Pilots clip a 160 g action camera over the nose of our quadcopter. Design its mount, which also houses a satellite receiver of 17 × 12 × 5 mm that needs a view of the sky and has its wires below.

The mount sits on a plate whose top face is at z 36.5. M3 screws with washers come from above at (±15, -78.5) and (±15, -49.5), with y towards the tail. The plate has a notch 21.6 mm wide, open to the front and ending at y -66. The camera's foot has two 3 mm fingers, 6 mm apart between centres and 15 mm round, on an M5 bolt. The bolt's nut is 8 mm across flats, and pilots have only one hand free for the thumb screw.

In a hard climb the camera presses down with 13 N. It will be crashed often, and motor vibration should not reach the picture. Yearly need: 2,000.

Crashes and vibration both ask for a soft mount, so it is one TPU piece, injection moulded. It parts under the flange. The core forms the receiver's pocket, and two slides form the bolt hole and the nut's pocket.

Two slots, 3.2 mm wide and 6 mm apart, take the camera's fingers. The bolt lies 9.5 mm above the plate: the fingers swing in 7.9 mm, which leaves 1.6 mm of floor. The nut's pocket is 0.3 mm tight across the flats, so the nut neither turns nor falls out, and one hand can work the screw.

The receiver sits in front, under a roof 1.4 mm thick that slopes 30°. Its pocket is 0.3 mm narrow, so it grips without glue, and it opens downward for the wires. A chin 1.2 mm deep drops into the plate's notch with 0.4 mm a side and guides the mount to its place; the screws, with 0.1 mm a side in their 3.2 mm holes, locate it. The 2 mm flange spreads the 13 N over the plate, and the four screws hold it down.

The part in build123d (millimetres):

```python
"""Camera mount."""

import math
from build123d import *

ARM_Z, ARM_T = 5, 5
PLATE_T, TOP_T = 2.5, 2
STANDOFF_H = 22
MIDDLE_Z = ARM_Z + ARM_T
DECK_Z = MIDDLE_Z + PLATE_T
TOP_Z = DECK_Z + STANDOFF_H
ROOF_Z = TOP_Z + TOP_T
POST_X = 15
M3_CLEAR = 3.2
DRAFT = 1
NOTCH_Y = -66
CAGE_TOP_YS, CAGE_FOOT_YS = (-78.5, -49.5), (-83, -62)
SOFT_GRIP = 0.3  # by which a soft piece is tight on what it holds
MOUNT_HALF, MOUNT_CROWN_HALF, MOUNT_NOSE_HALF = 11.2, 9, 10.4
MOUNT_FLANGE_T, MOUNT_FLANGE_R, MOUNT_WAIST = 2, 3.6, 17.2
MOUNT_NOSE, MOUNT_CHIN_Z, MOUNT_SLOPE, MOUNT_WALL = (-83, 40.3), 35.3, 30, 1.4
PRONG, PRONG_R, PRONG_T, PRONG_SLOT, PRONG_BOLT = (-58.5, 46), 7.5, 2.8, 3.2, 5.2  # GoPro finger mount, M5 bolt
PRONG_NUT_X = 5.9
GPS = (17, 12, 5)


def both(points):
    """Each point, and its twin on the left."""
    return [(side * p[0], *p[1:]) for p in points for side in (-1, 1)]


def whole(half):
    """All corners of an outline that is symmetric about the y axis."""
    return [*half, *[(-x, y, r) for x, y, r in reversed(half) if x]]


def anticlockwise(corners):
    return corners if sum(a[0] * b[1] - a[1] * b[0] for a, b in zip(corners, corners[1:] + corners[:1])) > 0 else corners[::-1]


def legs(corners):
    """Each corner, the directions to its neighbours, half the angle between them, and its radius."""
    points = [Vector(x, y) for x, y, _ in corners]
    for k, corner in enumerate(points):
        back, ahead = ((points[(k + step) % len(points)] - corner).normalized() for step in (-1, 1))
        yield corner, back, ahead, math.radians(back.get_angle(ahead)) / 2, corners[k][2]


def outline(corners, plane=Plane.XY):
    """A flat face through corners (x, y, radius), each rounded by its radius."""
    bends = [(corner + back * (radius / math.tan(half)), corner + (back + ahead).normalized() * (radius / math.sin(half) - radius), corner + ahead * (radius / math.tan(half)))
             for corner, back, ahead, half, radius in legs(anticlockwise(corners))]
    edges = []
    for (start, middle, end), following in zip(bends, bends[1:] + bends[:1]):
        if (end - start).length > 1e-6:
            edges.append(Edge.make_three_point_arc(start, middle, end))
        edges.append(Edge.make_line(end, following[0]))
    return plane.from_local_coords(Face(Wire(edges)))


def polar(radius, angle):
    return radius * math.cos(math.radians(angle)), radius * math.sin(math.radians(angle))


CAGE_TOPS, CAGE_FEET = (both([(POST_X, y) for y in ys]) for ys in (CAGE_TOP_YS, CAGE_FOOT_YS))
GPS_PLANE = Plane((0, *MOUNT_NOSE), x_dir=(1, 0, 0), z_dir=(0, *polar(1, 90 + MOUNT_SLOPE))).offset(-MOUNT_WALL)  # the pocket's roof
GPS_FROM = 1.2  # up that roof


def gps_pocket():
    near, far = (GPS_PLANE.from_local_coords((0, y, z)).Y for y, z in ((GPS_FROM, 0), (GPS_FROM + GPS[1], -GPS[2])))
    with BuildPart() as pocket:
        with BuildSketch(Plane.XY.offset(MOUNT_CHIN_Z - 1)), Locations((0, (near + far) / 2)):
            Rectangle(GPS[0] - SOFT_GRIP, far - near + 0.4)
        extrude(amount=16, taper=DRAFT / 2)
        split(bisect_by=GPS_PLANE, keep=Keep.BOTTOM)
    return pocket.part


def prong_bolt_room():
    """The thumb screw's hole, and the pocket of its nut on the right."""
    with BuildPart() as room:
        with BuildSketch(Plane.YZ), Locations(PRONG):
            Circle(PRONG_BOLT / 2)
        extrude(amount=MOUNT_HALF + 1, both=True)
        with BuildSketch(Plane.YZ.offset(PRONG_NUT_X)), Locations(PRONG):
            RegularPolygon((8 - SOFT_GRIP) / 2, 6, major_radius=False)
        extrude(amount=MOUNT_HALF + 1 - PRONG_NUT_X, taper=-DRAFT / 2)
    return room.part


def prong_slot():
    """About the bolt, where it has its full width; all four walls open upward."""
    swing, top, slope = PRONG_R + 0.4, PRONG_R + 4, math.tan(math.radians(DRAFT / 2))
    with BuildPart() as slot:
        extrude(outline(whole([(swing, -swing, swing - 0.1), (swing + 4 * slope * top, top, 0)]), Plane.YZ), PRONG_SLOT, both=True)
        extrude(outline(whole([(PRONG_SLOT / 2 + slope * z, z, 0) for z in (-top, top)]), Plane.XZ), top, both=True, mode=Mode.INTERSECT)
    return slot.part


(nose_y, nose_z), (y, z) = MOUNT_NOSE, PRONG
back, crown = y + PRONG_R, z + PRONG_R
ridge = nose_z + (back - nose_y) * math.tan(math.radians(MOUNT_SLOPE))
lean = 12 * math.tan(math.radians(DRAFT))
flanks = [(MOUNT_HALF, ROOF_Z, 0), (MOUNT_HALF - lean, z + 1.5, 0), (MOUNT_CROWN_HALF - 0.4, crown + 1, 0)]
plan = [(MOUNT_NOSE_HALF, nose_y, 0.8), (MOUNT_HALF + 1, nose_y + 8, 0), (MOUNT_HALF + 1, back + 4, 0)]
with BuildPart() as mount:
    extrude(outline([(nose_y - 1, ROOF_Z, 0), (back + 4, ROOF_Z, 0), (back + 1.6, z - 0.5, 0), (back, z - 0.5, 0), (back - lean, ridge, PRONG_R),
                     (nose_y - 1, nose_z - math.tan(math.radians(MOUNT_SLOPE)), 0)], Plane.YZ), MOUNT_HALF + 1, both=True)
    extrude(outline(whole(flanks), Plane.XZ), 100, both=True, mode=Mode.INTERSECT)
    extrude(outline(whole(plan), Plane.XY.offset(ROOF_Z)), 20, taper=DRAFT, mode=Mode.INTERSECT)
    front, rear = CAGE_TOP_YS[0] - MOUNT_FLANGE_R, CAGE_TOP_YS[1] + MOUNT_FLANGE_R
    ear, run = POST_X + MOUNT_FLANGE_R, 2 * MOUNT_FLANGE_R
    flange = [(ear, front, 3.4), (ear, front + run - 2, 3), (MOUNT_WAIST, front + run, 2), (MOUNT_WAIST, rear - run, 2), (ear, rear - run + 2, 3), (ear, rear, 3.4)]
    extrude(outline(whole(flange), Plane.XY.offset(ROOF_Z)), MOUNT_FLANGE_T)
    chin = [(MOUNT_NOSE_HALF, nose_y, 0.8), (MOUNT_NOSE_HALF, NOTCH_Y - 0.6, 2)]  # drops into the plate's notch with play; the screws locate the mount
    extrude(outline(whole(chin), Plane.XY.offset(ROOF_Z)), MOUNT_CHIN_Z - ROOF_Z)
    with Locations(*both([((PRONG_T + PRONG_SLOT) / 2, y, z)])):
        add(prong_slot(), mode=Mode.SUBTRACT)
    add(gps_pocket(), mode=Mode.SUBTRACT)
    add(prong_bolt_room(), mode=Mode.SUBTRACT)
    with Locations(*[(x, y, ROOF_Z) for x, y in CAGE_TOPS]):
        Hole(M3_CLEAR / 2)

result = mount.part
```
